A hand-held control unit of 0.4 kg hangs on the front of a dispenser's sheet-steel motor box and has to lift out upward with one hand; a pair of holders, one at each flank, keeps it there, which makes 600 a year. The unit is 30 mm thick and 78 mm wide at its waist, widens to 81 mm just under a ledge 85 mm wide that lies 98 mm above its foot, and has keys reaching 27.75 mm to each side of its middle. The box's face ends 55 mm from that middle on the nearer side.

The unit should drop in, rest on its own ledge and leave its keys free. A folded strip does this: 1.2 mm steel, laser-cut, bent twice and powder coated together with the box it is welded to. The same piece turned over serves the other side.

The side wall stands 40.5 mm from the middle, just outside the body's 81 mm and under its ledge, so the unit rests on the walls' upper edges. The holder is 47 mm high. Between box and lip there are 31 mm for a unit 30 mm thick.

The lip reaches 12 mm inward and ends 28.5 mm from the middle, 0.75 mm clear of the keys. Its free corners are rounded to 6 mm, because hands pass there. The welding flange turns outward for 14 mm, which still fits on the box's face.

CAD program (FreeCAD, mm):

```python
"""Pendant holder, the right-hand one seen from the front.

x = 0 is the wall's inner face, 40.5 from the control unit's middle; y = 0 is the box's face, and z = 0 half the holder's height.
"""

import FreeCAD as App
import Part
from FreeCAD import Vector

T = 1.2
PENDANT_T = 30
HOLDER_H = 47
HOLDER_LIP = 12


def upright_edges(shape, points):
    """Edges along z whose middles are at the given points."""
    return [e for e in shape.Edges if any(e.CenterOfMass.distanceToPoint(p) < 1e-3 for p in points)]


depth = PENDANT_T + 1 + T / 2
back = -depth + T / 2
front = -depth - T / 2

# Section of the folded sheet
outline = [(14, 0), (0, 0), (0, back), (-HOLDER_LIP, back), (-HOLDER_LIP, front), (T, front), (T, -T), (14, -T)]
points = [Vector(x, y, -HOLDER_H / 2) for x, y in outline]
section = Part.Face(Part.makePolygon(points + points[:1]))
holder = section.extrude(Vector(0, 0, HOLDER_H))

# Bends, inside and outside
holder = holder.makeFillet(T, upright_edges(holder, [Vector(T, -T, 0), Vector(0, back, 0)]))
holder = holder.makeFillet(2 * T, upright_edges(holder, [Vector(0, 0, 0), Vector(T, front, 0)]))

# Corners of the lip
lip_corners = [e for e in holder.Edges if abs(e.CenterOfMass.x + HOLDER_LIP) < 1e-3 and abs(e.Length - T) < 1e-3]
holder = holder.makeFillet(6, lip_corners)

result = holder
Part.show(result)
```
